Please design the front member of a sliding seat frame, which also holds the two hinges that the seat tips on. 12,000 a year.

Zero is the top of the slide rails, on the centre line, level with the rear fixings; x forward, y left.

- M8 studs rise from the rails at (299, ±152).
- Hinge pins of 10 mm lie crosswise at x 321.5, z 114. The right-hand seat arm turns just inside y -168, the left-hand one just outside y 173.
- A tie 44 mm wide joins you from below on the centre line.
- With the seat fully forward, a release handle 17 mm across stands at (352, -112), level with the rails' top. Fingers need 20 mm behind it.

Each pin takes 1,000 N fore or aft, or 800 N down. The cab is open to the weather.

Plate and hinge towers are one piece of 4 mm S355, with the ends bent up, so the tower's root is a bend and not a weld. A progressive die makes it. Bare S355 would rust in the open cab, so it is painted black after welding.

At the root each tower is 61.5 mm wide along the load. 1,000 N at 114 mm is 114 N·m, and 114,000 / (4 × 61.5² / 6) = 45 MPa. Higher up the moment falls, so the back edge slopes forward. The towers stand at y 168.5 to 172.5, 0.5 mm from each arm.

The plate's front is cut back to a waist 27.5 mm wide, which leaves about 27 mm behind the handle. The price is twist: the waist is the weak place, and bare it would yield locally before the full load. With no help from the rails, one tower's 114 N·m would give a shear of 114,000 / (27.5 × 4² / 3) = 777 MPa there, and S355 yields at about 205. So the plate is too weak alone. Even at full width, beside the towers, it would see 114,000 / (61.5 × 4² / 3) = 348 MPa, so the cure must reach them. A folded 3 mm S355 channel, 14 mm wide and 20 mm high, therefore stands legs down on the plate at x 272 to 286, where it passes behind the M8 nuts. It replaces the flat 3 mm brace planned for the same place, which would foul it, and I ask the brace's designer to leave that out. It runs from tower to tower, with its lower corners trimmed to clear the bends, both legs welded all along and its ends welded to the towers. The closed box measures 11 × 20.5 mm between the middles of its walls, or 217 mm² with its two round corners, and the shear falls to 114,000 / (2 × 217 × 3) = 88 MPa. The welds seal the box, so its inside needs no paint.

The pin holes are 9 mm from the front edge, which leaves 3.9 mm of metal. Shear-out is about 6.4 kN, enough for 1 kN.

CAD program (FreeCAD, mm):

```python
"""Front crossmember. The waisted plate, with a hinge tower bent up at each end and a channel welded on between them.
Painted black after welding."""

import FreeCAD as App
import Part
from FreeCAD import Vector

RAIL_Y = 152  # each slide, from the middle
STUD_X = (0, 299)
BOLT_HOLE = 9
REAR_Y = 177
FRONT_T, FRONT_X, TOWER_Y = 4, (269, 330.5), 168.5
WAIST_X, WAIST_Y, WAIST_R = 296.5, (85, 149), 160
TOWER_H, TOWER_KNEE, TOWER_BACK = 123.5, 37, ((301, 123.5), (284, 63))
PIVOT_X, PIVOT_Z = 321.5, 114
PIN_D = 10
CHANNEL_T, CHANNEL_X, CHANNEL_H = 3, (272, 286), 20  # behind the nuts

rear, front = FRONT_X


def fillet_at(shape, radius, *middles):
    """Fillet the straight edges that have these midpoints."""
    edges = [e for e in shape.Edges if any((e.CenterOfMass - m).Length < 1e-4 for m in middles)]
    return shape.makeFillet(radius, edges)


# The bent sheet: a U with inside radius FRONT_T
middle = (rear + front) / 2
inside = Part.makeBox(front - rear, 2 * TOWER_Y, TOWER_H - FRONT_T, Vector(rear, -TOWER_Y, FRONT_T))
inside = fillet_at(inside, FRONT_T, Vector(middle, -TOWER_Y, FRONT_T), Vector(middle, TOWER_Y, FRONT_T))
outer_y = TOWER_Y + FRONT_T
member = Part.makeBox(front - rear, 2 * outer_y, TOWER_H, Vector(rear, -outer_y, 0))
member = fillet_at(member, 2 * FRONT_T, Vector(middle, -outer_y, 0), Vector(middle, outer_y, 0))
member = member.cut(inside)

# The side profile of the towers
profile = [(rear, 0), (front, 0), (front, TOWER_H), *TOWER_BACK, (rear, TOWER_KNEE), (rear, 0)]
side = Part.Face(Part.makePolygon([Vector(x, -REAR_Y, z) for x, z in profile])).extrude(Vector(0, 2 * REAR_Y, 0))
for (x, z), radius in (
    ((front, TOWER_H), 3),
    (TOWER_BACK[0], 5),
    (TOWER_BACK[1], 60),
    ((rear, TOWER_KNEE), 6),
):
    side = fillet_at(side, radius, Vector(x, 0, z))
member = member.common(side)

# The waist
outline = [
    Vector(front, -WAIST_Y[1], 0),
    Vector(front, WAIST_Y[1], 0),
    Vector(WAIST_X, WAIST_Y[0], 0),
    Vector(WAIST_X, -WAIST_Y[0], 0),
    Vector(front, -WAIST_Y[1], 0),
]
waist = Part.Face(Part.makePolygon(outline)).extrude(Vector(0, 0, FRONT_T))
waist = fillet_at(
    waist, WAIST_R, Vector(WAIST_X, -WAIST_Y[0], FRONT_T / 2), Vector(WAIST_X, WAIST_Y[0], FRONT_T / 2)
)
member = member.cut(waist)

# The welded channel, which closes a box on the plate. Its feet and ends run 1 into the sheet, to join it as the welds do
x0, x1 = CHANNEL_X
foot, end = FRONT_T - 1, TOWER_Y + 1
top = FRONT_T + CHANNEL_H
hollow = Part.makeBox(
    x1 - x0 - 2 * CHANNEL_T, 2 * end, top - CHANNEL_T - foot, Vector(x0 + CHANNEL_T, -end, foot)
)
hollow = fillet_at(
    hollow, CHANNEL_T, Vector(x0 + CHANNEL_T, 0, top - CHANNEL_T), Vector(x1 - CHANNEL_T, 0, top - CHANNEL_T)
)
channel = Part.makeBox(x1 - x0, 2 * end, top - foot, Vector(x0, -end, foot))
channel = fillet_at(channel, 2 * CHANNEL_T, Vector(x0, 0, top), Vector(x1, 0, top))
channel = channel.cut(hollow)
member = member.fuse(channel)

# Bolt holes and hinge pin holes
holes = [Part.makeCylinder(BOLT_HOLE / 2, FRONT_T, Vector(STUD_X[1], y, 0)) for y in (-RAIL_Y, RAIL_Y)]
holes.append(
    Part.makeCylinder((PIN_D + 0.2) / 2, 2 * REAR_Y, Vector(PIVOT_X, -REAR_Y, PIVOT_Z), Vector(0, 1, 0))
)
result = member.cut(holes).removeSplitter()
Part.show(result)
```
